- 300 a year of a side upright for the stand of a glass culture vessel. It joins base and top fork, and one of two carriers lifts the unit by it.
- Datum: vessel axis and bench; x to the rear, this side at negative y.
- Base ring: top at z = 3.04 mm. Fork: underside at z = 497.24 mm. Both are 304, with a straight edge at y = -133 mm from x = -71.5 to 71.5 mm.
- Glass jacket: 125 mm radius; the steel must not touch it.
- Water nozzle, 18 mm thick, leaves the jacket 35° from the rear on this side, at z = 52 mm. Keep it free.
- Hand opening just below the fork, at least 105 mm wide. Its upper edge takes a slit silicone grip, 14 mm thick and 105 mm long, for 3 mm sheet.
- Load: 33 kg shared by two carriers, 162 N.
- Keep it light; the empty unit may weigh 23 kg.
- Steam at 121 °C, detergent, ethanol.

This upright is also a handle, so the strip above the hand opening is checked first. The window is 108 mm wide and leaves 21 mm of sheet under the fork. The strip alone sees F·L/8 / Z = 162 × 108 / 8 / 229 = 10 MPa.

- **Material and process:** 3.04 mm 304, laser-cut, bent once, brushed and passivated. It welds to the 304 base and fork.
- **Position:** the outer face is flush with their straight edges. The inner face is then 5 mm from the jacket.
- **Rear flange:** 24 mm, turned inward by 60°. At the waist it raises the second moment across the sheet from 166 to about 8600 mm⁴. It ends well short of the water nozzle.
- **Waist:** the front edge is cut back by 72 mm at mid-height, which saves about 0.6 kg.
- **Window and bend:** the window ends 11 mm before the bend, so bending doesn't distort it.

A low window and two 4 mm holes complete the sheet.

CAD program (CadQuery, mm):

```python
"""Near plate."""

from math import cos, radians, sin, tan
import cadquery as cq

SHEET, BEND_R = 3.04, 4
STAND_R, STAND_Y, STAND_X = 151, 133, 144  # outline of foot ring and fork, with flats for the uprights
FORK_T = 4.76
FORK_TOP = 502
FORK_Z = FORK_TOP - FORK_T
SIDE_FRONT, SIDE_BEND, SIDE_FLANGE, SIDE_ANGLE = -72, 71, 24, 60
SIDE_WAIST = [(SIDE_FRONT, 444), (0, 403), (0, 118), (SIDE_FRONT, 41)]
GRIP_Z = 476
HAND_WINDOW = [(-51, GRIP_Z), (-51, 456), (0, 426), (57, 426), (57, GRIP_Z)]
LOW_WINDOW = [(-37, 41), (57, 41), (57, 85), (-4, 85), (-37, 48)]
TRAY_HOLE, TRAY_X, TRAY_Z = 4, 57, 19


def polar(r, angle):
    return r * cos(radians(angle)), r * sin(radians(angle))


def side_outline(back):
    """A side plate as seen from outside, to the edge at x = back."""
    corners = [(SIDE_FRONT, SHEET), (back, SHEET), (back, FORK_Z), (SIDE_FRONT, FORK_Z), *SIDE_WAIST]
    outline = (
        cq.Workplane("XZ")
        .polyline(corners).close()
        .polyline(HAND_WINDOW).close()
        .polyline(LOW_WINDOW).close()
        .extrude(STAND_R)
        .edges("|Y")
        .filter(lambda e: SHEET + 1 < e.Center().z < FORK_Z - 1)
        .fillet(1.5)
    )
    holes = (
        cq.Workplane("XZ")
        .pushPoints([(-TRAY_X, TRAY_Z), (TRAY_X, TRAY_Z)])
        .circle(TRAY_HOLE / 2)
        .extrude(STAND_R)
    )
    return outline.cut(holes)


y = SHEET / 2 - STAND_Y
dx, dy = polar(SIDE_FLANGE, SIDE_ANGLE)
nx, ny = polar(SHEET / 2, SIDE_ANGLE + 90)  # from mid-sheet to the inside of the flange
miter = SHEET / 2 * tan(radians(SIDE_ANGLE / 2))
inner = (SIDE_BEND - miter, y + SHEET / 2)
outer = (SIDE_BEND + miter, y - SHEET / 2)

plate = (
    cq.Workplane("XY")
    .polyline([
        (SIDE_FRONT, y - SHEET / 2),
        outer,
        (SIDE_BEND + dx - nx, y + dy - ny),
        (SIDE_BEND + dx + nx, y + dy + ny),
        inner,
        (SIDE_FRONT, y + SHEET / 2),
    ])
    .close()
    .extrude(FORK_Z)
    .edges(cq.selectors.NearestToPointSelector((*inner, FORK_Z / 2)))
    .fillet(BEND_R)
    .edges(cq.selectors.NearestToPointSelector((*outer, FORK_Z / 2)))
    .fillet(BEND_R + SHEET)
    .intersect(side_outline(STAND_X))
)

result = plate
```
